On two 12 mm shafts in a robot's wrist, a bevel gear has to be held away from the nearest bearing. Please design the piece that fills the gap.

From the bearing's face to the gear's hub there are 14 mm, and a shim pack of about 0.5 mm goes next to the hub to set the tooth contact. The bearing's inner ring is 19 mm across, as is the hub. The outer ring, which stands still, begins at 25 mm. An M4 screw at the shaft's end clamps gear, shims, this piece and the inner ring together with about 4 kN. All of it turns in oil at up to 3,440 rpm. Quantity: 2,000 a year.

A plain ring is enough, since the key drives the gear and the ring only passes the clamping force. Its length is 14 − 0.5 = 13.5 mm.

The outside is 17 mm, inside the 19 mm inner ring, so it can't rub on the standing outer ring. The bore is 12.2 mm: it slides over the ground shaft without gripping, and the end faces do the locating.

With 0.5 mm chamfers the faces still have 64 mm², so 4 kN presses them with about 60 MPa. Plain C45 carries that without hardening. Each ring is turned from bar, and oil keeps it from rusting, so it gets no coating.

The part in build123d (millimetres):

```python
"""Mitre spacer."""

from collections import namedtuple
from functools import cache
from build123d import *

UP = (0, 0, 1)
FORE = (1, 0, 0)
LEFT = (0, 1, 0)
EDGE, SMALL_EDGE = 0.5, 0.2  # chamfers on turned edges, and on low shoulders
SHIM = 0.5
Turned = namedtuple("Turned", "outer bore", defaults=[()])
MITRE_SPACER = Turned([(17, 14 - SHIM)], [(12.2, 14 - SHIM)])


def facing(at, way, turn=0):
    """A place whose z points along way."""
    return Plane(tuple(at), x_dir=LEFT if way[0] else FORE, z_dir=way).location * Rot(0, 0, turn)


def outline(points, radius=0):
    with BuildSketch() as sketch:
        with BuildLine():
            Polyline(*points, close=True)
        make_face()
        if radius:
            fillet(sketch.vertices(), radius)
    return sketch.sketch.face()


def revolved(profile, at=(0, 0, 0), way=UP):
    """A solid of revolution from (radius, height) points."""
    return facing(at, way) * Solid.revolve(Plane.XZ * outline(profile), 360, Axis.Z)


def stepped(steps, inside=False):
    """The (radius, z) line along a turned piece's outside or bore, with its sharp edges chamfered."""
    sign, line, z = -1 if inside else 1, [], 0
    for k, (d, length) in enumerate(steps):
        rises = (sign * (d - steps[n][0]) / 2 if 0 <= n < len(steps) else d for n in (k - 1, k + 1))
        first, last = (0 if rise < 0 else SMALL_EDGE if EDGE < rise < 1.2 else EDGE for rise in rises)
        line += [(d / 2 - sign * first, z), (d / 2, z + first)] if first else [(d / 2, z)]
        z += length
        line += [(d / 2, z - last), (d / 2 - sign * last, z)] if last else [(d / 2, z)]
    return list(dict.fromkeys(line))


def length_of(piece):
    return sum(length for _, length in piece.outer)


def turned(piece):
    bore = stepped(piece.bore, inside=True) if piece.bore else [(0, 0), (0, length_of(piece))]
    return revolved(stepped(piece.outer) + bore[::-1])


@cache
def make_mitre_spacer():
    with BuildPart() as part:
        add(turned(MITRE_SPACER))
    return part.part


result = make_mitre_spacer()
```
